Left wall of a hand-carried rack for twelve wafer frames. Datum: bottom front inner corner; x rearward, y outward, z up, mm.
- Machine and stacking fix x 0–276, y 0–12, z 0–205.
- Steel frames, 1.2 thick, enter from the front; edges at y 6 ±1.5, undersides at z 18.44 + 12.68n. Share: 12.5 N.
- Sliding lock comb at x 42.5: 21.7 wide; back y 7.65–10.35, z 0–192.5; teeth in to y 0.15 between z 23.3 and 170.6; foot out to y 11.85 below z 19. Drops 6.34; its 5.5 screw head, at z 166.7, ends the stroke.
- Stop rod, acetal, diameter 10, axis x 215, y 0; M3 threads at z 27, 167.
- Cover: underside z 182, edge y 7.25, M4 slots at x 24, 258, y 4.
- Tray on the inner face, z 193–205: M4 threads at x 88, 146, z 199; pulls up 75 N.
- Bars at x 123, 255: tongue 12 wide to y 10, z 1–5.5; flange to y 0.8, z 5.5–9; M3 holes at y 4.
- 4 mm stacking pins, x 138, y 6, 5 proud.
- Washed in water. 500 a year.

Twelve frame heights and a sliding fit in one wall call for milling from one zero, in 6061-T6, anodised against washing.

Slots are 4.9 high and 7.5 deep, so a frame edge at y 7.5 just has room and one at y 4.5 still rests on the rib. Their lips and the front ends of the ribs are chamfered to lead frames in.

The comb's channel is 22 wide and 10.5 deep, which gives 0.15 play per side and leaves 1.5 mm of wall. A 6 mm window in that wall guides the screw head and is 12.1 long: 5.5 of head, 6.34 of drop and 0.3 spare. A notch outside lets the foot reach the table, and is deeper at its top so that the tilted comb can be passed through.

The rod lies in a half-round seat. Its screw holes are 4 mm, so a plastic rod could grow. Outer pockets 3 deep save weight and stop short of the channel and the rod's screws. The cover's screws are reached through 6 mm holes from the top edge.

The part in FreeCAD (millimetres):

```python
"""Left plate. x runs to the rear and y up; the mirroring at the end puts the inner face at z = 0 and the outer at z = -12."""

import FreeCAD as App
import Part
from FreeCAD import Vector
from math import radians, sqrt, tan

WIDTH, DEPTH, HEIGHT = 288, 276, 205
RIB_SPAN, SLOT_SPAN = 264, 279
SLOTS, PITCH, SLOT_W, FIRST_FLOOR = 12, 12.68, 4.9, 18.44  # the first slot's lower face stands 18.44 over the base
PLATE = (WIDTH - RIB_SPAN) / 2
SLOT_DEPTH = (SLOT_SPAN - RIB_SPAN) / 2
SLOT_Z = [FIRST_FLOOR + SLOT_W / 2 + i * PITCH for i in range(SLOTS)]
NOSE, LIP, EDGE = 5, 1, 0.5  # entry taper, lead-in on the slots' lips, edge chamfer
CORNER = 3  # inside corners of the channel and notch
POCKET_DEPTH, POCKET_R, POCKET_LOW, POCKET_HIGH = 3, 10, 16.5, 191
REAR_POCKET = (226, 266)
LEFT_POCKET = (56, 201)
FRONT_POCKET = (10, 29.5)
POCKET_STEP_X, POCKET_STEP_Z = 85, 155
THREAD_PITCH = {2.5: 0.45, 3: 0.5, 4: 0.7}
CLEARANCE = {3: 3.4, 4: 4.5}
POINT = tan(radians(31))  # height of a 118 degree drill point over its radius
FRAME_X = 117
FRAME_H = 12
FRAME_Z = HEIGHT - FRAME_H
FRAME_SCREW_OFF, FRAME_SCREW_Z, FRAME_CBORE, FRAME_CBORE_DEPTH = 29, 199, 8, 5
FRAME_SCREWS = [(FRAME_X + s * FRAME_SCREW_OFF, FRAME_SCREW_Z) for s in (-1, 1)]
COVER_Z = 182
COVER_SCREW_Y = 136
LEFT_COVER_X = (24, 258)
ACCESS_D = 6
ACCESS_CSK = 6.6
COVER_SCREW_D, COVER_THREAD = 4, 6.1
BAR_X = (123, 255)
BAR_SEAT = 5.5
BAR_TOP = 9
WEB_W = 12
BAR_GROOVE_W, BAR_GROOVE_DEPTH = 4, 1
BAR_GROOVE_Z = (BAR_SEAT + BAR_TOP) / 2
BAR_SCREW_Y = 136
BAR_THREAD = 8.5
BAR_PLAY = 0.2
MORTISE_W = WEB_W + 2 * BAR_PLAY
ROD_X = 215
ROD_D = 10
ROD_SCREW_Z = (27, 167)
ROD_SCREWS = [(ROD_X, z) for z in ROD_SCREW_Z]
ROD_CBORE, ROD_CBORE_DEPTH = 6.5, 3
ROD_HOLE = 4  # wide, so that the acetal can grow when warm
STACK_X, STACK_D, STACK_PROUD, STACK_CHAMFER = 138, 4, 5, 0.4
STACK_L, STACK_DRILL, STACK_BORE, STACK_CSK = 12, 3.8, 3.97, 4.5  # a dowel, pressed to the end of a reamed hole
STACK_SEAT = STACK_L - STACK_PROUD - STACK_CHAMFER + (STACK_D - STACK_DRILL) / 2
STACK_DRILL_DEPTH = STACK_SEAT + 0.5
SOCKET_D, SOCKET_DEPTH, SOCKET_CSK = 5, 6, 7  # holes for the pins of the cassette below
COMB_X, CHANNEL_W, CHANNEL_LOW, NOTCH_W, NOTCH_HIGH = 42.5, 22, 15.5, 24, 19.5
CHANNEL_DEPTH, COMB_PLAY, FOOT_PLAY = 10.5, 0.15, 0.5
THROAT_LOW = 12
THROAT_DEPTH = 6.5
NOTCH_DEPTH = PLATE - SLOT_DEPTH - COMB_PLAY + FOOT_PLAY
TOOTH_Z = [z + PITCH / 2 for z in SLOT_Z]
STROKE, OVERTRAVEL = PITCH / 2, 0.3
GUIDE_Z = TOOTH_Z[-1]
WINDOW_W = 6
GUIDE_HEAD_D = 5.5
WINDOW_Z, WINDOW_RUN = GUIDE_Z + (OVERTRAVEL - STROKE) / 2, STROKE + OVERTRAVEL + GUIDE_HEAD_D - WINDOW_W
UP, DOWN = Vector(0, 1, 0), Vector(0, -1, 0)


def rounded(points, r):
    """A face in XY with right-angled corners, all rounded."""
    points = [Vector(x, y, 0) for x, y in points]
    corners = []
    for i, p in enumerate(points):
        a = (points[i - 1] - p).normalize()
        b = (points[(i + 1) % len(points)] - p).normalize()
        corners.append((p + a * r, p + (a + b) * (r * (1 - sqrt(0.5))), p + b * r))
    edges = []
    for i, (start, middle, end) in enumerate(corners):
        edges.append(Part.makeLine(corners[i - 1][2], start))
        edges.append(Part.Arc(start, middle, end).toShape())
    return Part.Face(Part.Wire(edges))


def rounded_rectangle(x1, y1, x2, y2, r):
    return rounded([(x1, y1), (x2, y1), (x2, y2), (x1, y2)], r)


def slot(x, low, high, width):
    """A slot along y in XY, low and high being the centres of its ends."""
    r = width / 2
    a, b = Vector(x + r, low, 0), Vector(x + r, high, 0)
    c, d = Vector(x - r, high, 0), Vector(x - r, low, 0)
    return Part.Face(Part.Wire([
        Part.makeLine(a, b),
        Part.Arc(b, Vector(x, high + r, 0), c).toShape(),
        Part.makeLine(c, d),
        Part.Arc(d, Vector(x, low - r, 0), a).toShape(),
    ]))


def drilled(d, depth, pos, direction):
    """A blind hole with its drill point."""
    point = Part.makeCone(d / 2, 0, POINT * d / 2, pos + direction * depth, direction)
    return Part.makeCylinder(d / 2, depth, pos, direction).fuse(point)


def core_depth(size, thread):
    return thread + 3 * THREAD_PITCH[size]


def tapped(size, thread, pos, direction):
    """A blind tapped hole."""
    core = drilled(size - THREAD_PITCH[size], core_depth(size, thread), pos, direction)
    return core.fuse(Part.makeCylinder(size / 2, thread, pos, direction))


def countersink(d, pos, direction):
    """A 90 degree countersink."""
    return Part.makeCone(d / 2, 0, d / 2, pos, direction)


def counterbored(d, cbore, cbore_depth, x, y):
    """A hole through the plate, counterbored from the outer face."""
    hole = Part.makeCylinder(d / 2, PLATE, Vector(x, y, 0))
    return hole.fuse(Part.makeCylinder(cbore / 2, cbore_depth, Vector(x, y, PLATE - cbore_depth)))


def pocket(front, rear):
    return rounded_rectangle(front, POCKET_LOW, rear, POCKET_HIGH, POCKET_R)


def left_pockets():
    (front, rear), (near, far) = LEFT_POCKET, FRONT_POCKET
    stepped = rounded([(front, POCKET_LOW), (rear, POCKET_LOW), (rear, POCKET_HIGH), (POCKET_STEP_X, POCKET_HIGH),
                       (POCKET_STEP_X, POCKET_STEP_Z), (front, POCKET_STEP_Z)], POCKET_R)
    r = (far - near) / 2
    return [stepped, slot((near + far) / 2, POCKET_LOW + r, POCKET_STEP_Z - r, far - near), pocket(*REAR_POCKET)]


def comb_channel():
    return rounded_rectangle(COMB_X - CHANNEL_W / 2, CHANNEL_LOW, COMB_X + CHANNEL_W / 2, FRAME_Z, CORNER)


def foot_notch(low=-2 * CORNER):
    return rounded_rectangle(COMB_X - NOTCH_W / 2, low, COMB_X + NOTCH_W / 2, NOTCH_HIGH, CORNER)


def guide_window():
    return slot(COMB_X, WINDOW_Z - WINDOW_RUN / 2, WINDOW_Z + WINDOW_RUN / 2, WINDOW_W)


def mortise(x):
    run = BAR_SCREW_Y - RIB_SPAN / 2
    face = slot(x, -run, run, MORTISE_W).rotated(Vector(0, 0, 0), Vector(1, 0, 0), 90)
    return face.extrude(UP * BAR_SEAT)


def flared(width, depth, lip):
    """Section of a groove with chamfered lips: u is the depth, v runs across."""
    half = [(0, width / 2 + lip), (lip, width / 2), (depth, width / 2)]
    return half + [(u, -v) for u, v in reversed(half)]


def frame_slot(z):
    points = [Vector(0, z + v, u) for u, v in flared(SLOT_W, SLOT_DEPTH, LIP)]
    return Part.Face(Part.makePolygon(points + points[:1])).extrude(Vector(DEPTH, 0, 0))


def recess(shape, depth):
    """Cutter for a recess in the outer face."""
    return shape.translated(Vector(0, 0, PLATE)).extrude(Vector(0, 0, -depth))


recesses = [(shape, POCKET_DEPTH) for shape in left_pockets()]
recesses += [(foot_notch(), NOTCH_DEPTH), (guide_window(), PLATE - SLOT_DEPTH)]

# x runs to the rear, y up, z from the inner face outward
plate = Part.makeBox(DEPTH, HEIGHT, PLATE)

# Pockets and screw seats
cuts = [recess(shape, depth) for shape, depth in recesses]
cuts += [counterbored(CLEARANCE[4], FRAME_CBORE, FRAME_CBORE_DEPTH, x, y) for x, y in FRAME_SCREWS]
cuts += [counterbored(ROD_HOLE, ROD_CBORE, ROD_CBORE_DEPTH, x, y) for x, y in ROD_SCREWS]
plate = plate.cut(cuts).removeSplitter()
outer_face = max(plate.Faces, key=lambda f: f.CenterOfMass.z)
plate = plate.makeChamfer(EDGE, outer_face.Edges)

# Entry taper
taper = Part.makePolygon([Vector(0, 0, 0), Vector(NOSE, 0, 0), Vector(0, 0, NOSE), Vector(0, 0, 0)])
plate = plate.cut(Part.Face(taper).extrude(UP * HEIGHT))

# Frame slots, cover groove and bar groove
cuts = [frame_slot(z) for z in SLOT_Z]
cuts.append(Part.makeBox(DEPTH, FRAME_Z - COVER_Z, SLOT_DEPTH, Vector(0, COVER_Z, 0)))
cuts.append(Part.makeBox(DEPTH, BAR_GROOVE_W, BAR_GROOVE_DEPTH, Vector(0, BAR_GROOVE_Z - BAR_GROOVE_W / 2, 0)))
plate = plate.cut(cuts)

# Stop rod seat
plate = plate.cut(Part.makeCylinder(ROD_D / 2, COVER_Z, Vector(ROD_X, 0, 0), UP))

# Bottom edge: mortises for the bars and a stacking socket
plate = plate.cut([mortise(x) for x in BAR_X])
bar_screws = [Vector(x, BAR_SEAT, BAR_SCREW_Y - RIB_SPAN / 2) for x in BAR_X]
plate = plate.cut([tapped(3, BAR_THREAD, pos, UP) for pos in bar_screws])
socket = Vector(STACK_X, 0, PLATE / 2)
plate = plate.cut(drilled(SOCKET_D, SOCKET_DEPTH, socket, UP))
plate = plate.cut(countersink(SOCKET_CSK, socket, UP))

# Top edge: stacking pin, and the cover's screws under their access holes
pin = Vector(STACK_X, HEIGHT, PLATE / 2)
plate = plate.cut(drilled(STACK_DRILL, STACK_DRILL_DEPTH, pin, DOWN))
plate = plate.cut(Part.makeCylinder(STACK_BORE / 2, STACK_SEAT, pin, DOWN))
plate = plate.cut(countersink(STACK_CSK, pin, DOWN))
for x in LEFT_COVER_X:
    z = COVER_SCREW_Y - RIB_SPAN / 2
    access = Vector(x, HEIGHT, z)
    plate = plate.cut(Part.makeCylinder(ACCESS_D / 2, FRAME_H, access, DOWN))
    plate = plate.cut(countersink(ACCESS_CSK, access, DOWN))
    plate = plate.cut(tapped(COVER_SCREW_D, COVER_THREAD, Vector(x, COVER_Z, z), DOWN))

plate = plate.cut(comb_channel().extrude(Vector(0, 0, CHANNEL_DEPTH)))
plate = plate.cut(recess(foot_notch(THROAT_LOW), THROAT_DEPTH))
plate = plate.removeSplitter()

result = plate.mirror(Vector(0, 0, 0), Vector(0, 0, 1))
Part.show(result)
```
